The back of our glazed door needs a cover that clamps the pane and carries the door seal. A scratched pane must be replaceable.

From the door's centre, x toward the latches: the door is a pan, 887 x 907 mm inside, with a 788 x 808 mm window. Steel bars inside it, 16 mm wide, end 1.5 mm below the pan's edge. On their centre lines they have M4 threads at x = -427, y = 0, ±218.5 and ±437; at x = 422, y = ±437; and at x = -214.5, -2.5 and 209.5, y = ±437. More M4 screws pass at x = 422, y = ±218.5, ±238.5, 26 and -6.

The foam seal is 8 mm wide. Its outer edges lie at x = -440 and 442.5 and y = ±450. Squeezed, it leaves 4 mm to the chamber's rim and pushes with 283 N. Foam tape under the cover must be pressed from 3 to 2 mm against the pane.

It is wiped with isopropanol, and no seam may stay open. Build 400 a year.

The seal needs one flat, unbroken face, so the cover is a single ring of 1.5 mm DC01, laser cut and powder coated. Resting on the bars, it ends flush with the pan's edge.

It measures 885 x 905 mm, which leaves 1 mm all round inside the pan. That gap lets it drop in and is then filled with sealant. The window matches the pan's, 788 x 808 mm, so the border is 48.5 mm wide and covers tape, bars and seal.

Thirteen screws hold it and press the tape down as they tighten. To change the pane, the sealant is cut and these screws are undone, with the six for latches and striker. The seal's 283 N pushes the ring toward the bars, but the seal's middle lies 1 mm outside their edges, and 8.5 mm outside at the latches. There its share, 72 N, pries on eight screws 8 mm inside the edge: 72 x 8.5 / 8 = 77 N, or about 10 N each, which is little for an M4.

Button heads suit the space. An M4 head is 7.6 mm across and 2.2 mm high: it clears the seal by 1.2 mm and the chamber's rim by 1.8 mm. All nineteen holes are 4.5 mm, six of them for the latch and striker screws.

The model, in build123d:

```python
"""Retainer, the cover on the door's back. The door's centre is at x = -10, y = 0.
The seal sits on the face at z = 0; the face at z = 1.5 rests on the bars."""

from build123d import *

SHEET = 1.5  # thickness of the door's pan and of this cover
DOOR_W, DOOR_H, DOOR_X, STILE = 890, 910, -10, 51
WINDOW_W, WINDOW_H = DOOR_W - 2 * STILE, DOOR_H - 2 * STILE
RETAINER_W, RETAINER_H = DOOR_W - 5, DOOR_H - 5
CORE_LEFT = -437
CORE_RIGHT = 412
CORE_TOP = 437
CORE_X = (CORE_LEFT + CORE_RIGHT) / 2
RAIL_SCREWS = (-212, 0, 212)
STILE_SCREWS, CORNER_SCREWS = [i * CORE_TOP / 2 for i in range(-2, 3)], (-CORE_TOP, CORE_TOP)
LATCH_YS = (228.5, -228.5)
PIVOT_X = 421
BASE_SCREWS = [(CORE_RIGHT - PIVOT_X, v) for v in (-10, 10)]
STRIKER_X, STRIKER_Y, STRIKER_SCREWS = CORE_RIGHT, 10, (-16, 16)
CLEAR = {4: 4.5, 5: 5.5}
BASE_HOLES = [(PIVOT_X + u, y + v, CLEAR[4]) for y in LATCH_YS for u, v in BASE_SCREWS]
STRIKER_HOLES = [(STRIKER_X, STRIKER_Y + s, CLEAR[4]) for s in STRIKER_SCREWS]
RETAINER_HOLES = [(x, y, CLEAR[4]) for x, y in [(CORE_LEFT, y) for y in STILE_SCREWS] + [(CORE_RIGHT, y) for y in CORNER_SCREWS]
                  + [(CORE_X + x, y) for x in RAIL_SCREWS for y in CORNER_SCREWS]]


def circles(holes):
    with BuildSketch() as sketch:
        for u, v, d in holes:
            with Locations((u, v)):
                Circle(d / 2)
    return sketch.sketch


with BuildPart() as retainer:  # the seam round it is filled with sealant, which is left out
    with BuildSketch():
        with Locations((DOOR_X, 0)):
            RectangleRounded(RETAINER_W, RETAINER_H, 1)
            Rectangle(WINDOW_W, WINDOW_H, mode=Mode.SUBTRACT)
        add(circles(RETAINER_HOLES + BASE_HOLES + STRIKER_HOLES), mode=Mode.SUBTRACT)
    extrude(amount=SHEET)

result = retainer.part
```
